The pelvis of a walking robot has a wall in front and one behind, each screwed to the edge of a milled deck and each carrying and cooling two stacks of motor amplifiers; one design should serve both places, two a year. Heights count from the hip centres and widths from the robot's middle: the deck has M4 threads at ±26 mm and 120 mm up, ±62.6 and 102.9, and ±108.9 and 115.4. The stacks centre on ±84.2 mm and 114.9 mm up, with their tops leaning 15° inward; each is 76 × 130 mm, fixes by M3 studs on 62 × 114 mm that reach 3.4 mm into the wall, and lies against it with a heat pad, its lowest board 3 mm off the surface.

The wall is flat and all its features are holes, so I laser-cut it from 4 mm 6061 sheet, then tap and countersink it. Aluminium spreads the heat from the pads, and 4 mm gives the M3 studs their full 3.4 mm of thread.

The six M4 screws lie partly under the boards, where only 3 mm is free. Their heads are countersunk flush so that they cannot touch a board.

Each wing follows the outline of its stack and leans with it. Between the wings I keep a bridge about 68 mm high, which holds the middle deck screws. The space below stays open. The outline is the same left and right, so turned half round the plate serves as the other wall. It measures about 275 × 145 mm.

The part in FreeCAD (millimetres):

```python
"""Pelvis plate. Front and rear wall of the pelvis; each wing carries an amplifier stack, under whose board the screws lie flush."""

import FreeCAD as App
import Part
from FreeCAD import Vector

RIGHT, LEFT = -1, 1
SIDES = {RIGHT: "right", LEFT: "left"}
HIP_Y = 115  # hip centre from the middle; the yaw and roll axes meet there
YAW_LEAN = 15  # the yaw axes lean inward at the top
CLEARANCE = {3: 3.4, 4: 4.5, 5: 5.5, 6: 6.6}
SUNK_HEAD = 2.24  # ISO 10642: head over thread diameter
DRIVE_MOTOR_Z, DRIVE_OUTPUT_Z = 17, -42  # mounting faces of the hip yaw drive, which lies between the yaw bracket and the deck's wing
DRIVE_LENGTH = DRIVE_MOTOR_Z - DRIVE_OUTPUT_Z
BRIDGE = (41, 49)  # yaw bracket over the roll axis
DECK_T = 10
DECK_TOP = 125
WING_Z = BRIDGE[1] + DRIVE_LENGTH  # underside of the deck's wings, along the yaw axis
FRAME_T = 4  # pelvis and trunk plates
BOARD_HOLES = [(x, y) for x in (-57, 57) for y in (-31, 31)]
SINK_W = 76
WAIST_SINK = 130
WAIST_STACK_Z = 119  # along the yaw axis
X = Vector(1, 0, 0)


def slab(corners, start, end):
    """Extrudes a polygon of (y, z, radius) corners along x, from start to end, and rounds its corners."""
    points = [Vector(start, y, z) for y, z, radius in corners]
    shape = Part.Face(Part.makePolygon(points + points[:1])).extrude(X * (end - start))
    for r in sorted({radius for y, z, radius in corners}):
        middles = [Vector((start + end) / 2, y, z) for y, z, radius in corners if radius == r]
        edges = [e for e in shape.Edges if any(e.CenterOfMass.distanceToPoint(m) < 0.01 for m in middles)]
        shape = shape.makeFillet(r, edges)
    return shape


def holes(shape, spots, d, depth, lead=0):
    """Holes from the plate's +x face; spots are (y, z)."""
    shape = shape.cut([Part.makeCylinder(d / 2, depth, Vector(FRAME_T - depth, y, z), X) for y, z in spots])
    if lead:
        shape = shape.cut([Part.makeCone(d / 2, d / 2 + lead, lead, Vector(FRAME_T - lead, y, z), X) for y, z in spots])
    return shape


def yaw_frame(side):
    return App.Placement(Vector(0, side * HIP_Y, 0), App.Rotation(X, side * YAW_LEAN))


def on_wing(side, outward, along):
    """(y, z) of a point that lies outward of the yaw axis and along it."""
    point = yaw_frame(side).multVec(Vector(0, side * outward, along))
    return point.y, point.z


DECK_SCREWS = [on_wing(s, y, WING_Z + DECK_T / 2) for s in SIDES for y in (-24, 24)] + [(y, DECK_TOP - DECK_T / 2) for y in (-26, 26)]

low, high, w = WAIST_STACK_Z - WAIST_SINK / 2, WAIST_STACK_Z + WAIST_SINK / 2, SINK_W / 2
half = [[(*on_wing(s, -w, low + 22), 8), (*on_wing(s, -w, low), 3), (*on_wing(s, w, low), 3), (*on_wing(s, w, high), 3), (*on_wing(s, -w, high), 3), (*on_wing(s, -w, high - 38), 8)] for s in SIDES]
plate = slab(half[0][::-1] + half[1], 0, FRAME_T)
plate = holes(plate, DECK_SCREWS, CLEARANCE[4], FRAME_T, lead=(SUNK_HEAD * 4 - CLEARANCE[4]) / 2)
# Threads at their major diameter
plate = holes(plate, [on_wing(s, y, WAIST_STACK_Z + z) for s in SIDES for z, y in BOARD_HOLES], 3, FRAME_T)

result = plate
Part.show(result)
```
